At the foot of a hand blender's wand, a hood must cover a blade that sweeps 48.4 mm with its hub 18.5 mm above the pot's floor. Heights are from that floor: the hood joins a 22 mm stainless tube at 76 mm, flush outside, over a pilot 20.4 mm across and 1.5 mm long, and the 24.2 mm brim of a bearing holder seats inside its neck at 67.3 mm. A nylon foot ring, up to 68.3 mm across and 26.5 mm high, is moulded round the hood's lower edge, surrounds the blade and must never come off; the hood meets food near boiling, tap water and 40 N sideways at the foot, and 150,000 are made a year.

Hot food and a welded joint to stainless tube call for stainless 304, here 0.76 mm sheet, deep drawn in stages with the wall opening toward the mouth. Trimming opens the neck, and the whole is polished after welding.

The neck is 22 mm outside and 20.48 mm inside, so it slips over the tube's pilot and butts flush. Below it the wall flares on a 14 mm radius, which gives the holder's brim its seat. A 75 mm radius leads on to a skirt 64.2 mm across at the rim. Both radii are easy to draw and leave no corner for food.

The rim ends 21.5 mm up, so the last 5 mm of steel lie in the foot ring. Six 2 mm holes, pierced there after drawing, let the nylon through and lock it.

At the neck, 40 N x 76 mm on 260 mm³ is 12 MPa.

The model, in CadQuery:

```python
"""Bell."""

import math
import cadquery as cq

TUBE_Z = 76
TUBE_D = 22
SHEET_T = 0.76
BELL = [(32.1, 21.5), (28.3, 46, 75), (TUBE_D / 2, 70, 14), (TUBE_D / 2, TUBE_Z)]
BELL_HOLES, BELL_HOLE_D, BELL_HOLE_Z = 6, 2, 24  # they key the foot ring


def profile(corners):
    """A face through corners (x, y) or (x, y, fillet)."""
    points = [c[:2] for c in corners]
    face = cq.Sketch().polygon(points + points[:1])
    for x, y, radius in (c for c in corners if len(c) > 2):
        face = face.reset().vertices(cq.selectors.NearestToPointSelector((x, y, 0))).fillet(radius)
    return face.reset()


def inset(line, t):
    """The outline that lies t further in."""
    ways = [(cq.Vector(*b[:2]) - cq.Vector(*a[:2])).normalized() for a, b in zip(line, line[1:])]
    moved = []
    for corner, a, b in zip(line, ways[:1] + ways, ways + ways[-1:]):
        p = cq.Vector(*corner[:2]) + cq.Vector(-a.y - b.y, a.x + b.x) * (t / (1 + a.dot(b)))
        moved.append((p.x, p.y, *[r - t * math.copysign(1, a.cross(b).z) for r in corner[2:]]))
    return moved


bell = (
    cq.Workplane("XZ")
    .placeSketch(profile(BELL + inset(BELL, SHEET_T)[::-1]))
    .revolve(360, (0, 0, 0), (0, 1, 0))
)

hole = (
    cq.Workplane("YZ", origin=(BELL[0][0], 0, BELL_HOLE_Z))
    .circle(BELL_HOLE_D / 2)
    .extrude(3, both=True)
)
for i in range(BELL_HOLES):
    bell = bell.cut(hole.rotate((0, 0, 0), (0, 0, 1), i * 360 / BELL_HOLES))

result = bell
```
